- What it does: hold a pair of taper roller bearings on a fixed stub inside a robot's wrist.
- Datum: the free face of the pair's inner ring, which has a 60 mm bore and a face about 72 mm across. Outside it, rollers and outer ring turn.
- Stub: it ends 3 mm inside the bore, so the clamping force must go through the rings and not into the stub's end.
- Screw: an M12 comes through the stub on its axis, and its tip reaches 20 mm beyond the datum. It pulls with about 25 kN.
- Room beyond the datum: 85 mm across and 32 mm deep, inside a turning gear and against a turning wall.
- The screw is tightened from the stub's side with the gearbox shut, so no tool reaches this part.
- Gear oil, 5 to 50 °C.
- Yearly need: 1,500.

No nut can be held in there, so the disc carries the thread itself, and friction against the ring keeps it from turning. It is turned from C45 and tapped M12 right through.

A 70 mm flange, 10 mm thick, covers the inner ring but stays inside its 72 mm edge, clear of everything that turns. A 59.94 mm spigot enters the ring's bore by 2 mm and centres the disc while the screw finds its thread. It stops 1 mm short of the stub, so the whole pull goes into the rings.

Behind the flange is a 30 mm boss, 20 mm long. With it the screw has 22 mm of thread, nearly twice its diameter, where flange and spigot alone would give 12 mm. The disc stands 30 mm beyond the ring and leaves 2 mm to the turning wall. Nothing runs on it, so it is neither hardened nor ground.

CAD program (CadQuery, mm):

```python
"""Clamp disc."""

import cadquery as cq

PLAY = 0.06
GEAR_BEARING = (60, 85, 17)
CLAMP_DISC = ((30, 20), (70, 10), (GEAR_BEARING[0] - PLAY, 2))  # (diameter, length) of each step
EDGE = 0.4
THREAD = 12


def make_clamp_disc():
    """The screw through the stub draws it against the inner rings of the gear bearings.
    z = 0 is the free end of the boss. The ring's free face, the brief's datum, lies on z = 30, and the spigot points to +z, into the ring."""
    (boss_d, boss_length), (ring_d, ring_length), (spigot_d, spigot_length) = CLAMP_DISC
    boss = cq.Workplane("XY").circle(boss_d / 2).extrude(boss_length).faces("<Z").edges().chamfer(EDGE)
    ring = (
        cq.Workplane("XY", origin=(0, 0, boss_length))
        .circle(ring_d / 2)
        .extrude(ring_length)
        .edges("%CIRCLE")
        .chamfer(EDGE)
    )
    spigot = (
        cq.Workplane("XY", origin=(0, 0, boss_length + ring_length))
        .circle(spigot_d / 2)
        .extrude(spigot_length)
        .faces(">Z")
        .edges()
        .chamfer(EDGE)
    )
    return boss.union(ring).union(spigot).faces("<Z").workplane(origin=(0, 0, 0)).hole(THREAD)


result = make_clamp_disc()
```
